- Job: hinge between a suspension arm's fork and a wheel hub on a radio-controlled camera car.
- The fork is 40 mm wide outside, with prongs 5.3 mm thick; the hub between them is 29 mm wide. All holes are 5 mm.
- The hub must swing freely through about 16 degrees, however hard the pin is secured.
- Hard landing: 460 N across the pin, from hub to both prongs.
- It has to come out on set with hand tools, after months of wet sand.
- Needed: 800 a year.

Strength is not the problem here. 460 N over two 4.95 mm sections is 12 MPa of shear, and bending at the prongs is about 55 MPa. Corrosion and pinching matter more, so I turn the pin from 303 stainless, which resists wet sand and cuts cleanly.

The shank is 4.95 mm, for 0.05 mm of play. One end has an 8 mm head, 2.5 mm thick, with a 3 mm hexagon socket. The other end steps down to an M4 thread for a lock nut.

That step is the main feature. It lies 40.2 mm from the head, 0.2 mm beyond the fork. The nut seats on the shoulder and can be made fully tight, yet it never squeezes the prongs onto the hub. A 1.3 mm relief groove beside the shoulder lets the thread end cleanly, so the nut reaches its seat.

The model, in CadQuery:

```python
"""Outer pin."""

import math

import cadquery as cq

PITCH = {3: 0.5, 4: 0.7, 5: 0.8, 6: 1, 8: 1.25, 12: 1.75}
RUN = 0.05  # play of a running fit, off the shaft
PRONG_HALF = 20
OUTER_PIN_D = 5
PIN_HEAD = 2.5
PIN_KEY = 3
PIN_SOCKET = 2
PIN_PLAY, PIN_RELIEF = 0.2, 1.3  # each hinge pin's nut seats on a shoulder this far beyond the fork

d = OUTER_PIN_D
fork = 2 * PRONG_HALF
thread = 4
tail = 6

r, shoulder, end, root = (d - RUN) / 2, -fork - PIN_PLAY, -fork - tail, thread / 2 - 0.65 * PITCH[thread]
part = (
    cq.Workplane("XZ")
    .polyline([
        (0, end), (thread / 2 - 0.5, end), (thread / 2, end + 0.5),
        (thread / 2, shoulder - PIN_RELIEF), (root, shoulder - PIN_RELIEF), (root, shoulder), (r, shoulder),
        (r, 0), (d / 2 + 1.5, 0), (d / 2 + 1.5, 2), (d / 2 + 1, PIN_HEAD), (0, PIN_HEAD),
    ])
    .close()
    .revolve(360, (0, 0, 0), (0, 1, 0))
)

top = cq.Workplane("XY", origin=(0, 0, PIN_HEAD))
part = part.cut(top.circle(PIN_KEY / 2).extrude(-(PIN_KEY + 0.5)))
part = part.cut(top.polygon(6, PIN_KEY / math.cos(math.pi / 6)).extrude(-PIN_SOCKET))

result = part
```
